The axle carries one wheel of an outdoor robot and brings it the gearbox's torque. Zero is the inner bearing's inward face; outward is positive.

- Coupling: 20 mm bore, from -39 to -9 mm, key 6 × 6 × 25 mm. Its flexible middle begins at -39 mm.
- Locknut M25 × 1.5, from -7 to 0 mm, clamping the inner rings.
- Bearings of 25 mm bore, at 0 to 15 and 60 to 75 mm, with a loose spacer between them.
- Seal lip for a 30 mm shaft, at 77 to 84 mm.
- Wheel hub: 25 mm bore, from 88 to 116 mm, key 8 × 7 × 20 mm. A 5 mm washer and an M16 × 1.5 nut, 20 mm high, hold it. A cap closes over the end, its inside at 144 mm.
- Wheel plane at 98 mm, tyre radius 200 mm. Worst load at the ground: 670 N up, 540 N sideways; torque 60 N m.
- Water and road salt reach the outer end.
- 400 a year.

Everything on this axle slides on from one end or the other, so its diameters rise to a single 30 mm collar between outer bearing and hub. The collar is also the seal's track. The locknut pulls the bearings against its inner side, and the M16 nut pulls the hub against its outer side. The hub's seat stops 1 mm short of the hub's face, so the washer clamps the hub and not the axle.

The chamfer on the collar's inner edge is only 0.2 mm, because the outer bearing leans on that face. The rounded corner of a 6205 bearing's bore can reach 28 mm. A 0.8 mm chamfer, enough to lead the collar through the seal, would leave a face of 28.4 mm and a contact perhaps only 0.2 mm wide; with 0.2 mm the face reaches 29.6 mm, and the contact is at least 0.8 mm wide. So small a chamfer could cut the seal's lip, so the seal goes on after the axle is in its bearings, from the outer end, over a fitting sleeve that covers the hub's keyseat and the collar's outer edge.

I turn it from tempered 42CrMo4, mill the two keyseats, and grind the bearing seats and the collar, the collar without feed, so that no spiral leads water under the seal. The bearing seats are 25.01 mm, a light press.

The worst section is the hub's keyseat: 540 N × 200 mm + 670 N × 6 mm = 112 N m, and 112 N m / 1,250 mm³ = 90 MPa, reversing with each turn. The tempered steel leaves a wide margin for the keyseat's sharp edges and for knocks on kerbs. Zinc protects the axle, which is 181 mm long and ends 2 mm short of the cap. The bearing seats, the stretch between them, which the outer bearing has to pass, and the collar must be masked from it: 8 µm of zinc would bring the seats to 25.026 mm, no longer a light press, and the seal's lip would wear it off the collar. The collar gets hard chrome instead, ground to 30 mm, because salt water reaches the seal.

The part in build123d (millimetres):

```python
"""Axle. It stands on its inner end, with z pointing outward: z = 0 is the brief's -39 mm.

The values named _Y and _END count from the robot's middle plane, where the brief's zero lies at 202.
"""

from build123d import *

AXLE_D = 25
AXLE_BEARING_W = 15
BEARING_GAP = 45
INNER_BEARING_Y = 202
OUTER_BEARING_Y = INNER_BEARING_Y + AXLE_BEARING_W + BEARING_GAP
COLLAR_Y = OUTER_BEARING_Y + AXLE_BEARING_W
SEAL_SHAFT = 30
AXLE_Y, AXLE_THREAD_Y, HUB_Y, HUB_END, AXLE_END = 163, 194, 290, 318, 344
COUPLING_BORE = 20
HUB_KEY = (8, 7, 20, 4)
COUPLING_KEY = (6, 6, 25, 3.5)
HUB_KEY_Y, COUPLING_KEY_Y = 304, 178
UP = (0, 0, 1)
LEFT = (0, 1, 0)


def half_section(*corners):
    """Half the section of a round piece, from corners (radius, z) or (radius, z, chamfer)."""
    points = []
    for k, corner in enumerate(corners):
        here = Vector(*corner[:2])
        if len(corner) == 2:
            points.append(here)
            continue
        for other in (corners[k - 1], corners[(k + 1) % len(corners)]):
            points.append(here + (Vector(*other[:2]) - here).normalized() * corner[2])
    return Plane.XZ * Face(Wire.make_polygon(points))


def keyseat(key, radius, z):
    """The sketch of a keyseat's floor in a shaft along z; it opens toward +y."""
    with BuildSketch(Plane((0, radius - key[3], z), x_dir=UP, z_dir=LEFT), mode=Mode.PRIVATE) as floor:
        SlotOverall(key[2], key[0])
    return floor.sketch


thread, collar, hub, nose, end = (y - AXLE_Y for y in (AXLE_THREAD_Y, COLLAR_Y, HUB_Y, HUB_END - 1, AXLE_END))
seat, stub, relief = AXLE_D / 2, COUPLING_BORE / 2, INNER_BEARING_Y - AXLE_Y + 1
tight = (AXLE_D + 0.01) / 2  # k5
with BuildPart() as axle:
    revolve(half_section(
        (0, 0), (stub, 0, 1), (stub, thread), (tight, thread, 1.2), (tight, relief - 3), (seat - 1.1, relief - 3), (seat - 1.1, relief),
        (tight, relief), (tight, collar), (SEAL_SHAFT / 2, collar, 0.2), (SEAL_SHAFT / 2, hub, 0.5), (seat, hub), (seat, nose, 0.5),  # 0.2 leaves the outer bearing a face to lean on
        (6.9, nose), (6.9, nose + 3), (8, nose + 3), (8, end, 1.2), (0, end)), Axis.Z)
    extrude(keyseat(HUB_KEY, seat, HUB_KEY_Y - AXLE_Y), seat, mode=Mode.SUBTRACT)
    extrude(keyseat(COUPLING_KEY, stub, COUPLING_KEY_Y - AXLE_Y), stub, mode=Mode.SUBTRACT)

result = axle.part
```
